- Keeps a small latch shut and brings it back after each release.
- Datum: the latch's pivot axis, seen from outside, x to the right and y up; depths count outward from the head's side face.
- A 7.8 mm post fills the pivot; 7.4 of depth is free round it.
- Fixed end: a hole 1.2 mm wide and 6.2 deep in the head, at (8.5, -1.3).
- Moving end: the latch's right-hand edge, which, with the latch 4° open, runs from (1.5, 12.3) to (-3.4, 29.5). The sheet lies 9 to 11 out from the head.
- Torque: at least 15 N mm with the latch shut, at most 60 N mm after 40° of opening.
- Works at every pallet; dust and oil mist.
- 3,000 a year.

A torsion coil fits round the post and needs only a hole and an edge to work against. It is coiled from 0.8 mm stainless wire, which needs no plating in oil mist.

The mean diameter is 9.6 mm, so the inside is 8.8 mm and clears the post by 0.5 mm. About 3.4 turns give EI / L = 193,000 × 0.0201 / 102.5 = 38 N mm per radian, or 0.66 N mm per degree. Wound 31° with the latch shut, it gives 20 N mm. After 40° more it gives 47 N mm, at about 940 MPa in the wire.

The model shows the spring wound by 35°, on a latch 4° open. It must be coiled with the latch's leg 35° further anticlockwise, seen from outside; coiled as drawn, it would not press the shut latch at all.

The coil is under 4 mm long, well inside the free depth. One leg turns inward and sits 5.6 mm deep in the hole. The other turns outward across the latch's edge and reaches past the sheet, so it cannot slip off behind it.

The model, in FreeCAD:

```python
"""Lock spring, drawn wound by 35 degrees, as it sits with the latch 4 degrees open.

The origin is on the latch's pivot axis, 3.4 mm out from the head's side face; z points outward.
"""

import FreeCAD as App
import Part
from FreeCAD import Vector
from math import asin, atan2, cos, degrees, hypot, radians, sin, sqrt

LOCK_X, LOCK_H = 18.5, 5.8
LOCK_SPRING = (0.8, 4.8, 0.9, 3, 35)
ANCHOR_X = 27
ANCHOR_H = 4.5


def turned(point, angle):
    """A point of a side view, turned anticlockwise about the origin."""
    c, s = cos(radians(angle)), sin(radians(angle))
    return point[0] * c - point[1] * s, point[0] * s + point[1] * c


ARM_BACK = [(1.5, 12.3), (-3.4, 29.5)]  # the edge of the latch that the spring presses


def heading(point, offset):
    """Direction of a spring's leg from its coil to a point, if the leg passes the coil's axis at offset to its right."""
    return degrees(atan2(point[1], point[0]) + asin(offset / hypot(*point)))


def lock_spring_path():
    """Anchor, bend, leg, coil, leg, bend and hook, about the post."""
    wire, radius, pitch, turns, _ = LOCK_SPRING
    bend, up = 2 * wire, Vector(0, 0, 1)
    along = (Vector(*ARM_BACK[1]) - Vector(*ARM_BACK[0])).normalize()
    anchor = Vector(ANCHOR_X - LOCK_X, ANCHOR_H - LOCK_H, 0)
    hook = Vector(*ARM_BACK[0]) + along + along.cross(up) * (wire / 2)
    enter, leave = heading((anchor.x, anchor.y), radius) + 180, heading((hook.x, hook.y), -radius)
    rise = pitch * (turns + (enter - leave) / 360)
    coil = Part.makeHelix(pitch, rise, radius, 0, True).rotated(Vector(0, 0, 0), up, enter + 90).Edges[0]
    coil_start, coil_end = [v.Point for v in coil.Vertexes]
    way_in, way_out = Vector(*turned((1, 0), enter)), Vector(*turned((1, 0), leave))
    top = hook + up * rise
    mid = bend * (1 - sqrt(0.5))  # places the middle of a quarter bend, from its corner
    first_start, first_end = anchor - up * bend, anchor + way_in * bend
    last_start, last_end = top - way_out * bend, top + up * bend
    first = Part.Arc(first_start, anchor + (way_in - up) * mid, first_end).toShape()
    last = Part.Arc(last_start, top + (up - way_out) * mid, last_end).toShape()
    return [Part.makeLine(anchor - up * 9, first_start), first, Part.makeLine(first_end, coil_start), coil,
            Part.makeLine(coil_end, last_start), last, Part.makeLine(last_end, hook + up * 9)]


path = lock_spring_path()
wire = LOCK_SPRING[0]

profile = Part.Wire(Part.Circle(path[0].Vertexes[0].Point, Vector(0, 0, 1), wire / 2).toShape())

result = Part.Wire(path).makePipeShell([profile], True, False)
Part.show(result)
```
